A steel pan under an outdoor transformer catches leaking oil. The oil must leave through the skid's side into a pipe to the site's collecting pit. We need the outlet.

- The skid's side is a steel web 8 mm thick with a round hole of 30 mm. The hole's centre is 11 mm above the pan's upper face.
- The pan is 3 mm thick. It meets the web's inner face, and nothing may stand inward of that face.
- Outside, the outlet takes a G1/2 pipe. Until the pipe is laid, a G1/2 plug 10 mm long closes it and should not stand proud.
- As little oil as possible may stay behind in the pan.
- The joint to the web must hold oil, outdoors, from −25 to +40 °C.
- Quantity: 300 a year.

The web alone is too thin for a good pipe thread: 8 mm holds 4.4 turns of G1/2. This boss adds a collar that stands out 6 mm, so the thread runs through 14 mm, or 7.7 turns. The 10 mm plug can then sit 2 mm below the face.

It is turned from S235 bar, which welds readily to the skid, then tapped and painted with it. A spigot of 29.8 mm centres it in the 30 mm hole and ends flush with the web's inner face. The 40 mm collar rests on the outside, sets the depth and gives the weld an edge all round. Its outer rim has a 2 mm chamfer.

The thread goes right through, since oil has to pass. Its root comes down to 0.5 mm above the pan, so the outlet sits almost as low as the pan lets it. The oil has to clear the crests, though: at 18.6 mm across, they hold back 1.7 mm of it, and a pipe with a bore of 16 mm holds back 3 mm.

The collar's weld alone wouldn't hold the oil. The hole reaches 4 mm below the pan's upper face, so 1 mm below the pan itself, and oil that entered the 0.1 mm gap round the spigot would drip out there without meeting that weld. So the outer edge of the spigot's inner end has a 2 mm chamfer, which is filled with weld all round and ground flush with the web before the pan goes in. That leaves 2.4 mm of steel between this weld and the thread's root, so a tap is run through once more after welding.

The model, in CadQuery:

```python
"""Pan drain. The origin is on the hole's axis, at the web's outer face; Z points outward, away from the pan."""

import cadquery as cq

G1_2 = 20.955
SKID_T = 8
SKID_BOSS_HOLE = 30
SKID_BOSS = (40, 20, 6)
WELD_GROOVE = 2  # round the spigot's inner end; filled with weld and ground flush before the pan goes in

bore = G1_2
depth = SKID_BOSS[2] + SKID_T

outside, spigot, proud = SKID_BOSS[0] / 2, SKID_BOSS_HOLE / 2 - 0.1, SKID_BOSS[2]

result = (
    cq.Workplane("XY")
    .circle(outside)
    .extrude(proud)
    .faces(">Z")
    .edges()
    .chamfer(2)
    .union(cq.Workplane("XY").workplane(offset=-SKID_T).circle(spigot).extrude(depth).faces("<Z").edges().chamfer(WELD_GROOVE))
    .cut(cq.Workplane("XY").workplane(offset=-SKID_T).circle(bore / 2).extrude(depth))
)
```
